A heavy sleeve with a laser fibre and hoses hangs on our welding head. Please design the piece that takes its pull, so that none of it reaches the fibre's plug.

Everything is on one plane, the flat side of the head. Heights are from the lower of two M5 threads in it. The other M5 is at 59 mm and the head ends at 65 mm. Above, the sleeve's clamp lies against the same plane from 225 to 249 mm, with M4 threads at 231 and 243 mm. All four are on one vertical line.

The fibre's socket, 38 mm across, rises from the head behind this plane. Its axis is 20 mm behind the plane and 21 mm to one side of the line. Its locking rings must turn freely. The sleeve's axis is 24 mm behind the plane and 18 mm to the same side of the line.

The sleeve may pull 100 N in any direction; the clamp should give less than 1 mm. The wrist has little torque to spare. 300 a year.

Head and clamp share one plane, so the stay can be straight: a length of 6063 square tube, sawn to 258 mm and drilled in a jig. It lies wholly in front of the plane, and the socket's rings end 1 mm behind it, so they turn freely.

The pull comes from any side, which favours a square hollow section over a flat bar. At 20 × 20 × 1.5 mm the second moment is about 6100 mm⁴. From the upper M5 to the clamp's middle is 178 mm, so 100 N bends it 100 × 178³ / (3 × 69 000 × 6100) = 0.45 mm, and about 0.15 mm more comes from the stretch between the two M5. The sleeve's axis is 34 mm behind the tube's, so a sideways pull also twists the tube, which adds 0.08 mm at the sleeve. In all it gives about 0.7 mm, under the 1 mm allowed. The stress is highest at the upper M5, where the holes weaken both walls: about 50 N/mm². It weighs under 80 g.

Screws through both walls would squeeze the tube. Here they bear on the inner wall only, and their heads enter through 11 and 9 mm holes in the outer one.

The model, in CadQuery:

```python
"""Conduit stay. It carries the conduit's clamp on the head's flat side, so that no pull reaches fibre, hoses or plug: 100 N move the clamp by about 0.7 mm.

The tube lies along x about its middle, and x is up: the lower M5 is at x = -120, and the plane of head and clamp at z = -10.
The heights in the constants have another zero: there the lower M5 is at -165."""

import cadquery as cq

CLEAR = {2: 2.4, 2.5: 2.9, 3: 3.4, 4: 4.5, 5: 5.5, 6: 6.6, 8: 9}
BUTTON_HEAD = {2.5: (4.7, 1.4, 1.5), 3: (5.7, 1.65, 2), 4: (7.6, 2.2, 2.5), 5: (9.5, 2.75, 3), 6: (10.5, 3.3, 4)}  # ISO 7380: head, height, key
CLAMP_Z = (60, 84)
CLAMP_SCREW_Z = (66, 78)
STAY_TUBE = (20, 1.5, 2)
STAY_FOOT = -174
STAY_SCREW_Z = (-106, -165)

STAY_LENGTH, STAY_MIDDLE, STAY_FIXINGS = CLAMP_Z[1] - STAY_FOOT, (CLAMP_Z[1] + STAY_FOOT) / 2, ((STAY_SCREW_Z, 5), (CLAMP_SCREW_Z, 4))

width, wall, corner = STAY_TUBE
bore = (
    cq.Workplane("XY")
    .box(STAY_LENGTH, width - 2 * wall, width - 2 * wall)
    .edges("|X")
    .fillet(corner - wall)
)
part = (
    cq.Workplane("XY")
    .box(STAY_LENGTH, width, width)
    .edges("|X")
    .fillet(corner)
    .cut(bore)
)

for heights, d in STAY_FIXINGS:
    points = [(z - STAY_MIDDLE, 0) for z in heights]
    part = (
        part
        .copyWorkplane(cq.Workplane("XY", origin=(0, 0, width / 2)))
        .pushPoints(points)
        .circle((BUTTON_HEAD[d][0] // 1 + 2) / 2)
        .cutBlind(-wall)
        .copyWorkplane(cq.Workplane("XY", origin=(0, 0, wall - width / 2)))
        .pushPoints(points)
        .circle(CLEAR[d] / 2)
        .cutBlind(-wall)
    )

result = part
```
